This part joins an android's tilting waist to the gear that turns it. Datum: the centre of the waist's cross, x to the back, z up. The gear's 54 mm output disc has its face at z = -40, with M3 threads every 30° on a 40 mm circle; its 24 mm spinning shaft stands 1 mm higher, and a cable tube with a 25 mm head is pressed in above it. The cross ends at y = ±18.5 and turns in two spherical bearings, 8 x 16 mm, outer ring 5 wide, inner ring 1.5 proud each side. Two push rods, 1.2 kN each, act at x = 49, z = 9; their M6 ball mounts need faces at y = ±33. The chest's spine, 47 mm wide and 24 thick, reaches 13 mm below the cross and swings 30° about y and 10° about x. A 5 mm stop dowel points down, 37.5 mm from the axis at 48°. Ten a year.

Bearings, rods and gear must hold their places to each other, so one milled piece of 6061-T6 is better than a bolted fork.

Two ears stand at y = 20 to 33. The inner face leaves 1.5 mm for the bearing's proud ring, and the outer face is the one the rods need. Each ear runs out to the rod point as a solid lever, with 13 mm of M6 thread. The bearing fills only 5 mm; a 19 mm recess outside it hides the pivot screw's head. Each bearing takes about 1.2 kN, or 1,200 / (16 x 5) = 15 MPa on its seat. The seats are reamed in line.

The floor is 10 mm thick with its top at z = -31. The tilted spine hangs down about 25 mm, so 3 mm screw heads pass below it. Only six of the gear's threads are used: heads at 60°, 90° and 120°, and those opposite, would hit an ear.

The stop dowel's hole runs up through the floor into an ear, so the dowel is held over 11.5 mm.

The model, in CadQuery:

```python
"""Waist bracket."""

import math
import cadquery as cq

YAW_STOP = dict(d=5, long=20, out=8.5, radius=37.5, angle=48)  # angle: from the back
HOLLOW = dict(shaft=24, output=54, output_circle=40)
BOND = 0.02  # a bearing's seat over its outer ring, filled with retaining compound
PIVOT_8 = dict(outer=16, ear=5, gap=1.5, recess=19)  # ISO 12240-1, GE 8 C: 14 kN static
DOWEL_PRESS = 0.01
WAIST_TILT = dict(pivot=PIVOT_8, lever=(49, 9), twin=42, cross=(17, 18.5, 16), ear_r=15, lever_r=8,
                  base=30, base_top=-31, base_bottom=-41, eye=dict(m=6, wide=10, seat=(9, 14, 4, 1)))
OUTPUT_SCREWS = (0, 30, 150, 180, 210, 330)
CLEAR = {3: 3.4}
DRILL_POINT = 0.3  # height of a 118 degree point for each millimetre of diameter


def polar(radius, degrees):
    return radius * math.cos(math.radians(degrees)), radius * math.sin(math.radians(degrees))


def taut(first, second):
    """Both ends of the straight that runs anticlockwise from one disc (x, y, radius) to the next."""
    (x0, y0, r0), (x1, y1, r1) = first, second
    out = math.atan2(y1 - y0, x1 - x0) - math.acos((r0 - r1) / math.hypot(x1 - x0, y1 - y0))
    nx, ny = math.cos(out), math.sin(out)
    return (x0 + nx * r0, y0 + ny * r0), (x1 + nx * r1, y1 + ny * r1)


def taut_band(plane, discs):
    """The outline of a taut band round discs (x, y, radius), taken anticlockwise."""
    runs = [taut(*pair) for pair in zip(discs, [*discs[1:], discs[0]])]
    band = cq.Workplane(plane).moveTo(*runs[0][0])
    for (_, end), (onward, _) in zip(runs, [*runs[1:], runs[0]]):
        band = band.lineTo(*end)
        if math.dist(end, onward) > 1e-6:
            band = band.tangentArcPoint(onward, relative=False)
    return band.close()


t = WAIST_TILT
p, eye = t["pivot"], t["eye"]
inside = t["cross"][1] + p["gap"]
outside = t["twin"] - eye["wide"] / 2 - eye["seat"][2]  # the face that the ball's cone stands on
thick = t["base_top"] - t["base_bottom"]

fork = taut_band("XZ", [
    (-t["base"], t["base_bottom"], 0),
    (t["base"], t["base_bottom"], 0),
    (*t["lever"], t["lever_r"]),
    (0, 0, t["ear_r"]),
    (1 - t["base"], t["base_top"], 1),
]).extrude(outside, both=True)
fork = fork.cut(
    cq.Workplane("XY", origin=(0, 0, t["base_top"]))
    .box(198, 2 * inside, 99 - t["base_top"], centered=(True, True, False))
)

# bearing seat with its lead-in chamfer, and the recess outside it
seat_r, recess_r, lead = (p["outer"] + BOND) / 2, p["recess"] / 2, 0.3
shoulder = inside + p["ear"]
seat = (
    cq.Workplane("XY")
    .polyline([
        (0, inside),
        (seat_r, inside),
        (seat_r, shoulder - lead),
        (seat_r + lead, shoulder),
        (recess_r, shoulder),
        (recess_r, outside),
        (0, outside),
    ])
    .close()
    .revolve(360, (0, 0), (0, 1))
)
fork = fork.cut(seat).cut(seat.mirror("XZ"))
fork = fork.cut(cq.Workplane("XZ").center(*t["lever"]).circle(eye["m"] / 2).extrude(outside, both=True))

# output flange of the hollow drive
bottom = (0, 0, t["base_bottom"])
fork = fork.cut(cq.Workplane("XY", origin=bottom).circle(HOLLOW["output"] / 2).extrude(1))
fork = fork.cut(cq.Workplane("XY", origin=bottom).circle((HOLLOW["shaft"] + 1) / 2).extrude(thick))

# blind hole for the yaw stop
stop_d = YAW_STOP["d"] - DOWEL_PRESS
stop_depth = YAW_STOP["long"] - YAW_STOP["out"] + 0.5
fork = fork.cut(
    cq.Workplane("XZ", origin=(*polar(YAW_STOP["radius"], YAW_STOP["angle"]), t["base_bottom"]))
    .polyline([(0, 0), (stop_d / 2, 0), (stop_d / 2, stop_depth), (0, stop_depth + DRILL_POINT * stop_d)])
    .close()
    .revolve(360, (0, 0), (0, 1))
)

fork = fork.cut(
    cq.Workplane("XY", origin=bottom)
    .pushPoints([polar(HOLLOW["output_circle"] / 2, angle) for angle in OUTPUT_SCREWS])
    .circle(CLEAR[3] / 2)
    .extrude(thick)
)

result = fork
```
